The base of a plunger indicator carries its spindle guides, board, shell and back under oil and water jets; 30,000 a year. From the back's centre, x along the spindle, in mm: guide spigots, 7 across and 7 long, have shoulders at x −28 and 28.75, z 7.5; the board lies at z 14.6, with M1.6 screws at (±14.3, 8.7), (−11.3, −12.5), (6.5, −12.5) and 2.1 locating holes at ±(12.5, 17.7); the shell, 57.5 round with flats 49 apart, 52.6 and 42.4 inside, meets it at z 12.9, with 2.2 screws at (−21, ±8.3), (18, ±13.4) and a 1.3 seal cord; the 1.5 back plate takes M2 screws at (±12.5, ±17.7) over sponge squeezed to 1.05. A 2 mm anti-tilt pin travels x ±6.7 at z 7.5 and ends at y 18; the scale's carrier strikes x 20.5 with 100 N; below z 4.75 its block and the spindle's screws sweep x −10.7 to 19.1 within y ±4, down to z 2.15; those screws and the return spring's hook, 11.7 long in y, go in from the back; a spring pulls 1.3 N on a 2 mm pin at (−16.3, −7.7, 9.4).

Guides, stop, slot and board seats must keep their places to each other, so one piece carries them all. It is an A380 aluminium die casting, machined only where position counts.

- The wall is 3.8 mm, enough for a cord groove 1.6 wide and 1.0 deep, which squeezes the cord by 23%. It drafts 1.5 degrees outside and 2.5 inside.
- Side cores leave both guide seats open. They are then reamed to 7 mm along one axis, so the spindle's guides line up.
- Eleven board seats are cast 0.4 mm too high and milled to z 14.6, with two 2 mm pegs for the locating holes.
- The pin runs in a 2.06 mm slot, cut by a 10 mm disc cutter through a rail 2.6 mm thick. Play is 0.06 mm.
- A boss 10.6 mm wide forms the stop and also holds a guide seat.
- The spring pin's hole is blind, so it opens no way to the back.
- Four pads set the sponge's 1.05 mm gap metal to metal.

The part in CadQuery (millimetres):

```python
"""Body."""

import math

import cadquery as cq

CASE_D = 57.5
FLATS = 49
SEAM_Z = 12.9
CORNER_R = 1.5
AXIS_Z = 7.5
STROKE = 13.4  # the 12.7 range and 0.7 of overtravel
CASE_SCREWS = [(x, side * y) for x, y in ((-21, 8.3), (18, 13.4)) for side in (-1, 1)]
BACK_SCREW_X, BACK_SCREW_Y = 12.5, 17.7
BACK_SCREWS = [(i * BACK_SCREW_X, j * BACK_SCREW_Y) for i in (-1, 1) for j in (-1, 1)]
BODY_DRAFT, CORE_DRAFT, PAD_DRAFT = 1.5, 2.5, 5  # the wall leans in to leave its die
BODY_WALL, FLOOR_Z, BOSS_X, BOSS_W = 3.8, 4.75, 20.5, 10.6
POST_D, POST_HOLE_D, HEAD_ROOM_D, HEAD_SEAT_Z = 6.4, 2.5, 4.6, 6
LUG_W = 4.6
SPIGOT_H, SPIGOT_T, SPIGOT_SPAN, SPIGOT_PLAY = 1, 1.1, 39, 0.1  # the two arcs that centre the shell; the display frame inside it stands on the one at −x
SEAT_D, STEM_SEAT_X, CAP_SEAT_X = 7, -28, CASE_D / 2  # both guide seats are 7 H7
RAIL_Y, RAIL_T = 16.8, 2.6  # the rail with the guide slot
SLOT_W, SLOT_CUTTER_D, SLOT_Y = 2.06, 10, 13.8
BACK_T = 1.5
BACK_INSET = 1.6
BACK_THREAD, BACK_PITCH, BACK_TAP, BACK_DRILL = 2, 0.4, 4.6, 6.4
HATCH_X, HATCH_Y, HATCH_L, HATCH_W, HATCH_R = 3.9, -1.8, 32, 14, 2  # opening in the floor for the scale's carrier, the spindle's screws and the spring's hook, with room for the carrier to overrun as the spindle's rubber stop gives
SPONGE_GAP = 1.05
BACK_PAD_D = 4
GROOVE_INSET = 1.75
GROOVE_W = 1.6
GROOVE_H = 1
RECESS_Z = BACK_T + SPONGE_GAP
ROOM_D = 52.6
ROOM_FLATS = 42.4
ZEBRA_X = 13.3
PORT_Z = 17.6
SOCKET_DROP = 1.4
BOARD_T = 1.6
BOARD_TOP = PORT_Z - SOCKET_DROP
BOARD_Z = BOARD_TOP - BOARD_T
BOARD_SCREWS = [(-14.3, 8.7), (14.3, 8.7), (-11.3, -12.5), (6.5, -12.5)]  # close beside the scale's path
BOARD_THREAD, BOARD_PITCH, BOARD_TAP, BOARD_DRILL = 1.6, 0.35, 4.2, 5.2
BOARD_PAD_D, REST_D = 4, 2.4
BOARD_RESTS = [(ZEBRA_X, BOARD_SCREWS[3][1]), (-22.5, 0), (22.5, 0)]  # under the connector, the power key and the far edge
PEGS = BACK_SCREWS[::3]
PEG_D = 2
PEG_H = 1.3
STEM_D = 8
CAP_D = 10
SPRING_Y, SPRING_Z = -7.7, 9.4
ANCHOR_X, ANCHOR_D, ANCHOR_L = -16.3, 2, 8  # DIN 1469 spring pin, driven to the floor of its hole
NECK_AT = 6
ANCHOR_BOSS_D, ANCHOR_BOSS_Z = 4.4, 7.2
ANCHOR_Z = SPRING_Z - NECK_AT


def level(z):
    """A workplane at height z."""
    return cq.Workplane("XY", origin=(0, 0, z))


def outline(inset=0):
    """The case's plan: a circle with two flats."""
    return (
        cq.Sketch()
        .circle(CASE_D / 2 - inset)
        .rect(2 * CASE_D, FLATS - 2 * inset, mode="i")
        .clean()
        .vertices(">Y or <Y")
        .fillet(CORNER_R)
        .reset()
        .clean()
    )


def slot(plan, start, end, width, mode="a"):
    """Add a slot to a plan, or cut it, with its ends centred on two points."""
    (x1, y1), (x2, y2) = start, end
    angle = math.degrees(math.atan2(y2 - y1, x2 - x1))
    return (
        plan.push([((x1 + x2) / 2, (y1 + y2) / 2)])
        .slot(math.hypot(x2 - x1, y2 - y1), width, angle, mode=mode)
        .reset()
        .clean()
    )


def cones(points, z, bottom_r, top_r, height):
    """Equal upright cones that stand at height z."""
    cone = cq.Solid.makeCone(bottom_r, top_r, height)
    return level(z).pushPoints(points).eachpoint(lambda loc: cone.moved(loc), True)


def body_room():
    """The hollow of the body, between its bosses, posts and lugs; the board's posts are tied to the nearest of them."""
    units_post, cell_post, zero_post, zebra_post = BOARD_SCREWS
    ties = [(units_post, CASE_SCREWS[1]), (cell_post, CASE_SCREWS[3]), (zero_post, BACK_SCREWS[0]), (zebra_post, (BOSS_X, zebra_post[1])),
            (BACK_SCREWS[2], (BACK_SCREW_X, CASE_SCREWS[2][1])), (BACK_SCREWS[3], CASE_SCREWS[3])]
    plan = (
        outline(BODY_WALL)
        .push([(-BOSS_X - 5, 0), (BOSS_X + 5, 0)])
        .rect(10, BOSS_W, mode="s")
        .reset()
        .clean()
    )
    for x, y in CASE_SCREWS:
        plan = slot(plan, (x, y), (1.6 * x, y), POST_D, mode="s")
    for x, y in BACK_SCREWS:
        plan = slot(plan, (x, y), (x, 1.6 * y), LUG_W, mode="s")
    for start, end in ties:
        plan = slot(plan, start, end, LUG_W, mode="s")
    floor_face = max(plan, key=lambda face: face.Area())

    depth = SEAM_Z - FLOOR_Z
    return (
        cq.Workplane("XY")
        .add(floor_face)
        .extrude(depth, taper=CORE_DRAFT)
        .edges()
        .filter(lambda edge: 1 < edge.Center().z < depth - 1)
        .fillet(1)
        .faces(">Z")
        .edges()
        .fillet(0.5)
        .mirror("XY", (0, 0, SEAM_Z / 2))
    )


def seal_groove():
    outer = level(SEAM_Z - GROOVE_H).placeSketch(outline(GROOVE_INSET - GROOVE_W / 2)).extrude(GROOVE_H)
    inner = level(SEAM_Z - GROOVE_H).placeSketch(outline(GROOVE_INSET + GROOVE_W / 2)).extrude(GROOVE_H)
    return outer.cut(inner)


def board_seats():
    """The plan of the pads that carry the board; those on the lugs also line up the shell's flats."""
    seats = cq.Sketch()
    for x, y in BACK_SCREWS:
        seats = slot(seats, (x, y), (x, 1.6 * y), BOARD_PAD_D)
    return (
        seats.rect(CASE_D, ROOM_FLATS - 2 * SPIGOT_PLAY, mode="i")
        .push(BOARD_SCREWS)
        .circle(BOARD_PAD_D / 2)
        .reset()
        .push(BOARD_RESTS)
        .circle(REST_D / 2)
        .reset()
        .clean()
    )


def body_casting():
    body = (
        cq.Workplane("XY")
        .placeSketch(outline())
        .extrude(SEAM_Z, taper=BODY_DRAFT)
        .mirror("XY", (0, 0, SEAM_Z / 2))
        .faces("<Z")
        .edges()
        .fillet(0.5)
    )
    # pad under the cap
    body = body.union(cq.Workplane(obj=cq.Solid.makeCone(
        CAP_D / 2 + 0.1, CAP_D / 2, 1.5, cq.Vector(CAP_SEAT_X - 1.5, 0, AXIS_Z), cq.Vector(1, 0, 0))))
    body = body.cut(body_room()).cut(seal_groove())
    # guide rail
    body = body.union(
        level(FLOOR_Z)
        .moveTo(0, RAIL_Y)
        .rect(2 * BACK_SCREW_X, RAIL_T)
        .extrude(2 * (AXIS_Z - FLOOR_Z) + 0.5, taper=CORE_DRAFT)
    )
    # boss for the spring's anchor
    body = body.union(
        level(FLOOR_Z)
        .moveTo(ANCHOR_X - 1, SPRING_Y)
        .slot2D(2 + ANCHOR_BOSS_D, ANCHOR_BOSS_D)
        .extrude(ANCHOR_BOSS_Z - FLOOR_Z, taper=CORE_DRAFT)
    )
    # spigot for the shell
    spigot = (
        cq.Sketch()
        .circle(ROOM_D / 2 - SPIGOT_PLAY)
        .circle(ROOM_D / 2 - SPIGOT_PLAY - SPIGOT_T, mode="s")
        .rect(CASE_D, SPIGOT_SPAN, mode="i")
        .clean()
    )
    body = body.union(level(SEAM_Z).placeSketch(spigot).extrude(SPIGOT_H, taper=PAD_DRAFT))
    body = body.union(level(SEAM_Z).placeSketch(board_seats()).extrude(BOARD_Z - SEAM_Z, taper=PAD_DRAFT))
    # recess for the back cover
    body = body.cut(cq.Workplane("XY").placeSketch(outline(BACK_INSET - 0.25)).extrude(RECESS_Z, taper=3))
    body = body.union(cones(BACK_SCREWS, BACK_T, BACK_PAD_D / 2, BACK_PAD_D / 2 + 0.1, SPONGE_GAP))
    hatch = cq.Sketch().rect(HATCH_L, HATCH_W).vertices().fillet(HATCH_R).reset()
    body = body.cut(
        cq.Workplane("XY", origin=(HATCH_X, HATCH_Y, RECESS_Z))
        .placeSketch(hatch)
        .extrude(FLOOR_Z + 1 - RECESS_Z, taper=3)
    )
    body = body.cut(cones(CASE_SCREWS, RECESS_Z, HEAD_ROOM_D / 2 + 0.15, HEAD_ROOM_D / 2, HEAD_SEAT_Z - RECESS_Z))
    body = body.cut(cones(CASE_SCREWS, HEAD_SEAT_Z, POST_HOLE_D / 2 + 0.3, POST_HOLE_D / 2, SEAM_Z - HEAD_SEAT_Z))
    # the stem's spot face
    return body.cut(cq.Workplane(obj=cq.Solid.makeCone(
        STEM_D / 2 + 1, STEM_D / 2 + 0.1, STEM_SEAT_X + CASE_D, cq.Vector(-CASE_D, 0, AXIS_Z), cq.Vector(1, 0, 0))))


body = body_casting()
body = body.union(level(BOARD_Z).pushPoints(PEGS).circle(PEG_D / 2).extrude(PEG_H))
body = body.cut(cq.Workplane("YZ", origin=(-CASE_D, 0, AXIS_Z)).circle(SEAT_D / 2).extrude(2 * CASE_D))
# guide slot
body = body.cut(
    level(AXIS_Z)
    .moveTo(0, SLOT_Y)
    .slot2D(STROKE + SLOT_CUTTER_D, SLOT_CUTTER_D)
    .extrude(SLOT_W / 2, both=True)
)
body = body.cut(level(ANCHOR_Z).moveTo(ANCHOR_X, SPRING_Y).circle(ANCHOR_D / 2).extrude(ANCHOR_L))
body = (
    body.copyWorkplane(level(BOARD_Z))
    .pushPoints(BOARD_SCREWS)
    .hole(BOARD_THREAD, BOARD_TAP)
    .pushPoints(BOARD_SCREWS)
    .hole(BOARD_THREAD - BOARD_PITCH, BOARD_DRILL)
)
body = body.cut(level(BACK_T).pushPoints(BACK_SCREWS).circle(BACK_THREAD / 2).extrude(BACK_TAP))
body = body.cut(level(BACK_T).pushPoints(BACK_SCREWS).circle((BACK_THREAD - BACK_PITCH) / 2).extrude(BACK_DRILL))

result = body
```
